- Closes the way out of a 3.8 kg battery pack and presses it down; it is removed at every battery change.
- Datum: the flat seat behind the pack, the pack's rear face and its middle.
- Pack: 125 wide, 160 deep, from 9 to 104 above the seat.
- Seat: ends 36 behind the pack. M4 threads 15 each side, 27 behind the pack; they start 3 below the seat's face, under 4.5 holes, and are 5 deep.
- A fixed strap crosses above the pack: underside at 113, rear edge 109 ahead of the pack's rear face, 32 deep.
- Foam pads 10 thick go between part and pack, one behind and three on top, squeezed to 7.
- The pack's socket sticks out behind, from 39 to 55 off the middle.
- The pack pushes up with 75 N in a jolt, and back with 40 N in a bump.
- 3,000 a year.

Two screws should be enough to free the pack, so the front end needs none: it hooks under the strap. That gives a Z-shaped bracket with a foot on the seat, a wall behind the pack, and a top plate that runs forward 16 mm under the strap. Tightening the foot levers the top plate down and squeezes the foam.

Wall and top plate both stand 7 mm off the pack, which takes 3 mm out of each 10 mm pad and leaves some give for a pack slightly off size. The width is 54 mm: enough for the 50 mm pads, and 12 mm clear of the socket.

It is 2 mm steel, laser cut with two bends, tumbled and powder coated, since hands and leads pass it. With 75 N at the pack's middle, between strap and wall, the top plate bends with about 54 MPa. The corners are rounded to 4 mm.

The part in CadQuery (millimetres):

```python
"""Battery gate. The seat is z = 0; y runs rearward, and the pack's rear face is at y = 177."""

import cadquery as cq

WALL = 3
SKIRT_Z = 30
CASTOR_Y = 178
BOTTOM_T = 5
PLATE_T = 3
BRACKET_T = 2
PLATE_Z = SKIRT_Z + WALL
PLATE_TOP = PLATE_Z + BOTTOM_T
BRIDGE_W = 70
BATTERY, BATTERY_Y, TRAY_H = (125, 160, 95), 97, 12  # the pack slides out rearward; no fixed lead crosses its way
PAD_GAP = 7
BATTERY_Z = PLATE_TOP + TRAY_H
BATTERY_REAR = BATTERY_Y + BATTERY[1] / 2
BATTERY_TOP = BATTERY_Z + BATTERY[2]
STRAP_Y = 52
GATE_Y = BATTERY_REAR + PAD_GAP
GATE_W = 54
GATE_SCREW = (15, 204)
GATE_TOP = BATTERY_TOP + PAD_GAP + BRACKET_T
SIDES = (-1, 1)
GATE_SCREWS = [(s * GATE_SCREW[0], GATE_SCREW[1]) for s in SIDES]


def bend_radius(t):
    return t if t <= 3 else 1.25 * t


def bend_edges(*points):
    """Selects the bend edges that run across the gate through these (y, z) points."""
    first, second = [cq.selectors.NearestToPointSelector((0, *p)) for p in points]
    return first + second


y, t, r, top, toe = GATE_Y, BRACKET_T, bend_radius(BRACKET_T), GATE_TOP - PLATE_TOP - PLATE_T, CASTOR_Y + BRIDGE_W / 2
section = [(toe, 0), (toe, t), (y + t, t), (y + t, top), (STRAP_Y, top), (STRAP_Y, top - t), (y, top - t), (y, 0)]
gate = (
    cq.Workplane("YZ")
    .polyline(section)
    .close()
    .extrude(GATE_W / 2, both=True)
    .edges("|X")
    .edges(bend_edges((y + t, t), (y, top - t)))
    .fillet(r)
    .edges("|X")
    .edges(bend_edges((y + t, top), (y, 0)))
    .fillet(r + t)
    .edges("|Z")
    .edges("<Y or >Y")
    .fillet(4)
)
screw_holes = cq.Workplane("XY", origin=(0, 0, -10)).pushPoints(GATE_SCREWS).circle(4.5 / 2).extrude(20)

result = gate.cut(screw_holes)
```
